- Front of a 1:12 Queen Anne desk's case: frames three drawers and forms the shaped apron. Bare wood for staining; 5,000 a year.
- Datum: case centre x = 0, case lower edge z = 0, which is 37.5 above the ground.
- Side panels' inner faces: x = ±38.5. Underside of the top: z = 20.
- Floors and partitions end 3 mm behind the case's front and are glued to this panel.
- Partitions: x = 18 to 24 each side, from z = 9 up.
- Floors, 1.5 thick: upper faces at z = 13.5 in the centre and z = 9 at the sides (from x = 21 outward). They should not show from the front.
- Square-cornered drawer boxes pass through: 35.5 x 6 in the centre, 14 x 10.5 between partition and side. Their fronts overlap the openings by at least 0.5.
- Leg shoulders bear under the lower edge from x = 36.8 outward.
- A chair seat 38 wide and 38 high passes below.

The apron's peaks come close under the centre drawer, leaving 3.8 mm of height there. A solid board could split along its grain at that neck, so the panel is 3 mm plywood, routed because a laser would char the edges to be stained.

The openings run out at the top, and the side ones also at the ends. The desk's top and sides complete them, which avoids a thin rail. They are 36 x 6.5 and 14.5 x 11, half a millimetre over the boxes. Their lower corners are relieved with the cutter's 0.75 radius so that square boxes pass; the drawer fronts cover the reliefs.

The middle lobe's lowest point is 3.6 above the case's lower edge, or 41.1 above the ground, so the chair clears. The peaks reach 9.7, below the centre floor's underside at 12. Inside curves are 1 mm or more, to suit the same cutter. The edge drops to z = 0 at the ends, over the leg shoulders.

CAD program (CadQuery, mm):

```python
"""Front panel."""

import cadquery as cq
from math import sqrt

HEIGHT, LEG_H, CASE_W, SIDE_T = 64, 37.5, 89, 6
TOP_T = 5
PANEL_T = 3
FINE_R = 0.75
CASE_TOP = HEIGHT - TOP_T
CASE_H = CASE_TOP - LEG_H
SPAN = CASE_W - 2 * SIDE_T
RAIL, WIDE_W, WIDE_H, DEEP_H = 1.5, 36, 6.5, 11
DEEP_W = (SPAN - WIDE_W) / 2 - SIDE_T
DEEP_X = (SPAN - DEEP_W) / 2
RAIL_Z = CASE_H - RAIL
WIDE_Z, DEEP_Z = RAIL_Z - WIDE_H, RAIL_Z - DEEP_H
OPENINGS = [(0, WIDE_Z, WIDE_W)] + [(side * (DEEP_X + SIDE_T / 2), DEEP_Z, DEEP_W + SIDE_T) for side in (-1, 1)]
APRON = [(0, -0.4, 9), (7.7, 7.6, 1), (10, 7.6, 3), (14.6, 10.5, 2.2), (16.7, 7.5, 2), (18.6, 7, 1),
         (19.9, 5.5, 2), (21.5, 5, 1), (22.1, 2.2, 2.2), (32, 1.7, 5), (34, 0, 2)]


def both_halves(half):
    return half + [(-x, y, radius) for x, y, radius in half[::-1] if x]


def long_panel(lower_edge, height):
    """The front lying on its inner face, with a shaped lower edge. The brief's z is y here; z is the thickness, outward."""
    corners = both_halves(lower_edge + [(SPAN / 2, 0, 0), (SPAN / 2, height, 0)])
    panel = cq.Workplane("XY").polyline([corner[:2] for corner in corners]).close().extrude(PANEL_T)
    for x, y, radius in corners:
        if radius:
            corner = cq.selectors.NearestToPointSelector((x, y, PANEL_T / 2))
            panel = panel.edges("|Z").edges(corner).fillet(radius)
    return panel


front = long_panel(APRON, RAIL_Z)

# the openings run out at the top and the sides; corners relieved for the router
for x, z, width in OPENINGS:
    opening = (
        cq.Workplane("XY", origin=(x, z, 0))
        .rect(width, CASE_H, centered=(True, False))
        .extrude(PANEL_T)
    )
    reliefs = (
        cq.Workplane("XY", origin=(x, z + FINE_R / sqrt(2), 0))
        .rarray(width - FINE_R * sqrt(2), 1, 2, 1)
        .circle(FINE_R)
        .extrude(PANEL_T)
    )
    front = front.cut(opening).cut(reliefs)

result = front
```
